Everything in the base of a 90 kg indoor robot stands on this part. Origin at its centre, y rearward, mm.

- Its underside is 12 above the floor and must pass 10 mm sills. The base cover's radius is 296.
- Drive tyres, 200 × 45, at x ±240, y 0, on sprung arms: they drop 10 and then stand 5 further back.
- Castors, 100 × 38, at ±162, ±176, axles 50 high. Rollers, 65 × 36, at 0, ±255, axles 35 high. Arm pivots at ±208.5, −112. Each has two brackets on four M5 screws, 79 × 20 apart.
- Posts (M8) at ±118, ±140 and spring posts (M6) at ±182, 100, screwed from below.
- Battery trays: M5 at ±101, ±102. Scanner: M4 at ±65, −256 and −220.
- Cover blocks: 16 M4 near the rim. Two 18 mm floor sensor bushes at ±97, 262.
- In a hard push the edge may carry the robot.
- 100 a year.

One flat disc does all of this. It is 6 mm S235, laser-cut, tapped and powder-coated. A folded or welded tray would need more height, and there are only 12 mm under it.

- The radius is 298 mm, just past the cover, and no opening breaks the rim. It is at least 9 mm wide everywhere, so the disc's edge is the last support in a push.
- The tyre wells are 57 × 156 mm, which leaves 6 mm beside each tyre. They sit 4 mm rearward, because the wheel moves back as it drops.
- Castor slots of 42 × 86 mm and roller slots of 42 × 64 mm leave about 4 mm at each end of the wheel.
- The M5 and M4 threads are cut in the plate itself, so there are no nuts underneath to catch a sill. The M8 and M6 screws are countersunk flush for the same reason.
- Two 124 × 84 mm openings save weight, and the battery trays close them.

The model, in CadQuery:

```python
"""Chassis plate."""

import math
import cadquery as cq

TRACK = 480
CHASSIS_R, PLATE = 298, 6  # the plate passes a 10 mm sill, and its unbroken rim is the last support against a push
WHEEL_W = 45
DRIVE_X = 206
TYRE_GAP, WELL_Y, WELL_L = 6, 4, 156  # each tyre's well in the plate
CHEEK_GAP = 41
CHEEK_SCREWS = (19, 10)
PIVOT_X = DRIVE_X + 2.5
PIVOT_Y = -112
SPRING_X = 182
SPRING_Y = 100
CASTOR_X = 162
CASTOR_Y = 176
ROLLER_Y = 255
BATTERY_Y = 120
BATTERY_EARS = ((-101, 102), (101, 102))
POST_X = 118
POST_Y = 140
BLOCK_BEARINGS = (-57, -28, 28, 57)
BLOCK_SCREWS = ((-10.5, -284), (10.5, -284))
REAR_FLOOR_SENSORS = ((97, 262), (-97, 262))
SENSOR_HOLE = 18
SCANNER_Y = -238
SCANNER_FEET = 65
CLEAR = {3: 3.4, 4: 4.5, 5: 5.5, 6: 6.6, 8: 9}
SUNK = 2.24  # ISO 10642: the head, in thread diameters


def corners(dx, dy):
    return [(i * dx / 2, j * dy / 2) for i in (-1, 1) for j in (-1, 1)]


def turned(x, y, angle):
    """The point (x, y) turned about the centre of the plate."""
    a = math.radians(angle)
    return (x * math.cos(a) - y * math.sin(a), x * math.sin(a) + y * math.cos(a))


def holes(plate, d, points):
    """Drills holes through the plate."""
    return plate.faces(">Z").workplane(origin=(0, 0, 0)).pushPoints(points).hole(d)


def sunk_holes(plate, d, points):
    """Cuts holes for screws whose heads lie flush in the underside."""
    return (
        plate.faces("<Z")
        .workplane(origin=(0, 0, 0))
        .pushPoints([(x, -y) for x, y in points])  # y is reversed when seen from below
        .cskHole(CLEAR[d], SUNK * d, 90)
    )


def rounded(w, h, r, points):
    """Blocks with rounded corners, as thick as the plate."""
    return cq.Workplane("XY").pushPoints(points).rect(w, h).extrude(PLATE).edges("|Z").fillet(r)


BLOCK_SPOTS = [turned(*p, half + b) for half in (0, 180) for b in BLOCK_BEARINGS for p in BLOCK_SCREWS]
CASTORS, POSTS = corners(2 * CASTOR_X, 2 * CASTOR_Y), corners(2 * POST_X, 2 * POST_Y)
ROLLERS = [(0, j * ROLLER_Y) for j in (-1, 1)]
PIVOTS = [(i * PIVOT_X, PIVOT_Y) for i in (1, -1)]
SPRINGS = [(i * SPRING_X, SPRING_Y) for i in (1, -1)]
CHEEK_SPOTS = corners(CHEEK_GAP + 2 * CHEEK_SCREWS[0], 2 * CHEEK_SCREWS[1])
SCANNER_SPOTS = [(x, SCANNER_Y + y) for x, y in corners(2 * SCANNER_FEET, 36)]

plate = (
    cq.Workplane("XY")
    .circle(CHASSIS_R)
    .extrude(PLATE)
    .cut(rounded(WHEEL_W + 2 * TYRE_GAP, WELL_L, 10, [(i * TRACK / 2, WELL_Y) for i in (-1, 1)]))
    .cut(rounded(CHEEK_GAP + 1, 86, 3, CASTORS))
    .cut(rounded(CHEEK_GAP + 1, 64, 3, ROLLERS))
    .cut(rounded(124, 84, 12, [(0, j * BATTERY_Y) for j in (-1, 1)]))  # the battery trays close these
)
plate = holes(
    plate,
    5,
    [(x + u, y + v) for x, y in CASTORS + ROLLERS + PIVOTS for u, v in CHEEK_SPOTS]
    + [(x, j * y) for x, y in BATTERY_EARS for j in (-1, 1)],
)
plate = holes(plate, 4, SCANNER_SPOTS + BLOCK_SPOTS)
plate = sunk_holes(plate, 8, POSTS)
plate = sunk_holes(plate, 6, SPRINGS)
plate = holes(plate, SENSOR_HOLE, REAR_FLOOR_SENSORS)

result = plate
```
